The driven wheels of a small rolling toy sit in a housing that can turn endlessly under an acetal gearbox, and this is its upper half. Up from the point where the level axle crosses the vertical spindle, both 2.5 mm steel, the gearbox's underside is at 12 mm, with a 5.25 mm bore up to 15.5 and a washer of 10 x 5.3 x 1 mm beneath it; two mitre gears, 11.2 mm across, reach 8.4 mm along each shaft, and the wheels begin 11 mm out. The lower half meets it at axle height with two 2.2 mm screws 10.5 mm fore and aft and two 1.2 mm pins, 1.2 high, at (9.6, 4.5) and (−9.6, −4.5), x being along the axle; it carries 4 N and 49 mN m at up to 135 rpm, plus 850 mm falls, 100,000 a year.

Steel turns in this part and the part turns in acetal, so I mould it in nylon, which runs well on both and needs no bushes.

It is a box, 21.2 x 15 mm outside and open at axle height. Its 2 mm end walls carry half bearings of 2.7 mm for the axle and stay 0.4 mm clear of the wheels. Inside, 17.2 x 12 mm leaves 0.2 mm at the axle gear's end and 0.4 mm beside the gears. The roof is 0.1 mm above the upper gear, which keeps the spindle from rising.

On top, a 9 mm shoulder at 11 mm bears on the washer and takes the weight. From it a 5 mm hub rises to 15.2 mm in the gearbox's bore. Its own 2.7 mm bore guides the spindle and leaves a 1.15 mm wall. Screw bosses and pin holes point down like everything else inside, so the mould opens straight.

CAD program (CadQuery, mm):

```python
"""Turret cap. Its origin lies 11 below the point where axle and spindle cross; x runs along the axle and z up."""

import math
import cadquery as cq

THIN = 1.5
DRAFT = 1.0
RIB_DRAFT = 0.6
SCREW_PILOT, SCREW_BOSS = 1.7, 4.8  # tapping screw 2.2
JOURNAL_RUN = 2.7
AXLE_Z = 11.0
SADDLE = (8.6, 10.6)
TURRET_SCREW = 10.5
TURRET_BOX = 7.5
TURRET_TOP = 21.0
TURRET_HUB = 26.2
HUB_D = 5.0
TRAY_Z = 23.0


def tan(degrees):
    return math.tan(math.radians(degrees))


def level(z):
    return cq.Workplane("XY", origin=(0, 0, z))


def turn(*profile):
    """Revolves a profile of (radius, z) about the z axis."""
    return cq.Workplane("XZ").polyline(profile).close().revolve(360, (0, 0, 0), (0, 1, 0))


def turret_box(height, x, y, r):
    """A drafted block with rounded corners; x and y are half its size at the bottom."""
    outline = cq.Sketch().rect(2 * x, 2 * y).vertices().fillet(r)
    return level(AXLE_Z).placeSketch(outline).extrude(height, taper=RIB_DRAFT)


TURRET_SCREWS = [(0, TURRET_SCREW), (0, -TURRET_SCREW)]

body = turret_box(TURRET_TOP - AXLE_Z, SADDLE[1], TURRET_BOX, 2)
body = body.union(level(AXLE_Z).rect(1.6, 2 * TURRET_SCREW).extrude(6, taper=DRAFT))

# Screw bosses, chamfered at the tip
boss_r, boss_h = SCREW_BOSS / 2, 6.8
boss = turn(
    (0, AXLE_Z),
    (boss_r + boss_h * tan(RIB_DRAFT), AXLE_Z),
    (boss_r, AXLE_Z + boss_h - 0.3),
    (boss_r - 0.3, AXLE_Z + boss_h),
    (0, AXLE_Z + boss_h),
)
for x, y in TURRET_SCREWS:
    body = body.union(boss.translate((x, y, 0)))

# Shoulder and hub
shoulder_z = TURRET_TOP - 0.5
body = body.union(level(shoulder_z).circle(9 / 2).extrude(TRAY_Z - 1 - shoulder_z).faces(">Z").chamfer(0.2))
body = body.union(level(TURRET_TOP).circle(HUB_D / 2).extrude(TURRET_HUB - TURRET_TOP).faces(">Z").chamfer(0.3))

# Cavity, its nominal size at the top
depth = TURRET_TOP - THIN - AXLE_Z
grow = depth * tan(RIB_DRAFT)
body = body.cut(turret_box(depth, SADDLE[0] + grow, TURRET_BOX - THIN + grow, 1 + grow))

# Axle
body = body.cut(cq.Workplane("YZ", origin=(0, 0, AXLE_Z)).circle(JOURNAL_RUN / 2).extrude(12, both=True))

# Spindle bore with a lead-in chamfer at its mouth
mouth, run_r = TURRET_TOP - THIN, JOURNAL_RUN / 2
body = body.cut(
    turn(
        (0, mouth - 0.01),
        (run_r + 0.31, mouth - 0.01),
        (run_r, mouth + 0.3),
        (run_r, TURRET_HUB + 1),
        (0, TURRET_HUB + 1),
    )
)

# Screw pilots with a lead-in chamfer
pilot_r, pilot_h = (SCREW_PILOT + 0.1) / 2, 5.5
pilot = turn(
    (0, AXLE_Z - 0.01),
    (pilot_r + 0.31, AXLE_Z - 0.01),
    (pilot_r, AXLE_Z + 0.3),
    (pilot_r - pilot_h * tan(0.5), AXLE_Z + pilot_h),
    (0, AXLE_Z + pilot_h),
)
for x, y in TURRET_SCREWS:
    body = body.cut(pilot.translate((x, y, 0)))

body = body.cut(
    level(AXLE_Z - 1)
    .pushPoints([(SADDLE[0] + 1, 4.5), (-SADDLE[0] - 1, -4.5)])
    .circle(1.3 / 2)
    .extrude(2.5)
)

result = body
```
